The coupling passes a drive's torque, 10 N m at peak and in both directions, from its output shaft to three pins that enter a customer's hub. Its rear face, the datum, rests on a bearing's inner ring, 15.8 mm across; the 12 mm shaft reaches in 13 mm and carries a parallel key 3 mm wide, from 2 to 12 mm, whose top is 7.2 mm from the axis. The pins are 5 mm thick and 16 mm long, stand on a 9.5 mm circle and end at 30.8 mm; the hub's nose, 18 mm across, comes in round them, while a fixed ring at 27.7 mm and a fixed bore of 22 mm just behind it must not be touched. It turns at 30 rpm in dry indoor air; 300 a year.

Torque must pass without play in both directions, so the coupling is pressed on the shaft and the key takes over only if that fit slips. C45, turned and blackened, is strong enough for that.

The bore is 11.97 mm and 13 mm deep, and the shaft stops on its floor. The keyway is blind, so it is slotted with a single-point tool, which runs out into a groove 15.4 mm across and 2 mm wide.

The bore is drawn 0.035 mm under the 12.008 mm shaft, the tight limit of the fit. There its skin yields a little, but the grip stays far above 10 N m. With separate tolerances of 0.018 mm on the bore and 0.011 mm on the shaft, only 0.006 mm would be left at the loose limit. That presses with 35 MPa over 10.2 mm of length and, at a friction of 0.12, holds 9 N m at best; the roughness of the two faces can take all of it, and the key then drives, with play. So each bore is finished 0.020 to 0.035 mm under its own shaft as measured, and the two stay together until they are pressed. The program takes the shaft's size as an input, 12.008 mm until the shaft is measured, and draws the bore 0.035 mm under it; the bore may come out up to 0.015 mm larger, never smaller. With 0.007 mm lost to roughness, the loosest of these still holds 19 N m.

Each pin carries 10 / (3 × 0.00475) = 702 N. The web between shaft and cup is 9 mm thick; the pins sit 7.2 mm deep in it, in reamed holes, and 1.8 mm stays closed below them.

In front, a cup with an 18.6 mm bore takes the hub's nose. At 21 mm outside it has a 1.2 mm wall and clears the fixed bore by 0.5 mm. It ends at 26.7 mm, 1 mm short of the fixed ring. The rear nose is 15.5 mm, so it touches the inner ring only.

CAD program (build123d, mm):

```python
"""Coupling. A keyed hub that is pressed on until the shaft meets the floor of its bore, and a cup round the pins."""

import math
from build123d import *

LEAD_IN = 0.5
EDGE = 0.3
SHAFT_SEAT_D = 12.008  # as drawn; enter the size of this coupling's own shaft as measured, and the bore follows
HUB_TIGHT = 0.035  # tight limit of the bore under that shaft; the bore may come out up to 0.015 larger, never smaller
REAM_STOCK = 0.2
MOUTH_AT = 104
LINER_L = 15
RING_T = 1.5
RING_SUNK = 0.8
CUP_GAP = 1
COUPLING_D, COUPLING_FLOOR, COUPLING_NOSE_D, COUPLING_BORE_L, CUP_BORE = 21, 22, 15.5, 13, 18.6
CHIP_ROOM_D, CHIP_ROOM_W, CHIP_ROOM_AT = 15.4, 2, 10.5  # where the keyway runs out
PINS = 3
PIN_D = 5
PIN_CIRCLE = 9.5
PIN_SEAT = 7.2
SHAFT_D = 12
OUTPUT_BEARING = (12, 24, 6, 15.8)
FRONT_BEARING_AT = 83
FEATHER_W = 3
FEATHER_HUB = 1.4
COUPLING_AT = FRONT_BEARING_AT + OUTPUT_BEARING[2]
RING_Z = LINER_L - RING_SUNK - RING_T
COUPLING_L = MOUTH_AT + RING_Z - CUP_GAP - COUPLING_AT
HIGH = (Align.CENTER, Align.CENTER, Align.MAX)
OUTWARD = (Align.MIN, Align.CENTER)


def polar(radius, degrees):
    return radius * math.cos(math.radians(degrees)), radius * math.sin(math.radians(degrees))


def around(radius, count, start=0):
    return [polar(radius, start + 360 * k / count) for k in range(count)]


def half_section(points):
    """A half section through (radius, z), to be revolved about Z."""
    with BuildSketch(Plane.XZ) as section:
        with BuildLine():
            Polyline(*points, close=True)
        make_face()
    return section.sketch


hub, nose, bore, room, hollow = COUPLING_D / 2, COUPLING_NOSE_D / 2, (SHAFT_SEAT_D - HUB_TIGHT) / 2, CHIP_ROOM_D / 2, CUP_BORE / 2
room_to = CHIP_ROOM_AT + CHIP_ROOM_W
with BuildPart() as coupling:
    revolve(half_section([(0, COUPLING_BORE_L), (bore, COUPLING_BORE_L), (bore, room_to), (room, room_to), (room, CHIP_ROOM_AT), (bore, CHIP_ROOM_AT), (bore, EDGE), (bore + EDGE, 0),
                          (nose, 0), (nose, LEAD_IN), (hub - LEAD_IN, LEAD_IN), (hub, 2 * LEAD_IN), (hub, COUPLING_L - EDGE), (hub - EDGE, COUPLING_L),
                          (hollow + EDGE, COUPLING_L), (hollow, COUPLING_L - EDGE), (hollow, COUPLING_FLOOR), (0, COUPLING_FLOOR)]), Axis.Z)
    with BuildSketch():
        Rectangle(SHAFT_D / 2 + FEATHER_HUB, FEATHER_W, align=OUTWARD)
    extrude(amount=CHIP_ROOM_AT, mode=Mode.SUBTRACT)
    with Locations(*[(x, y, COUPLING_FLOOR) for x, y in around(PIN_CIRCLE / 2, PINS)]):
        Cylinder(PIN_D / 2, PIN_SEAT - LEAD_IN, align=HIGH, mode=Mode.SUBTRACT)
        Cylinder((PIN_D - REAM_STOCK) / 2, PIN_SEAT, align=HIGH, mode=Mode.SUBTRACT)

result = coupling.part
```
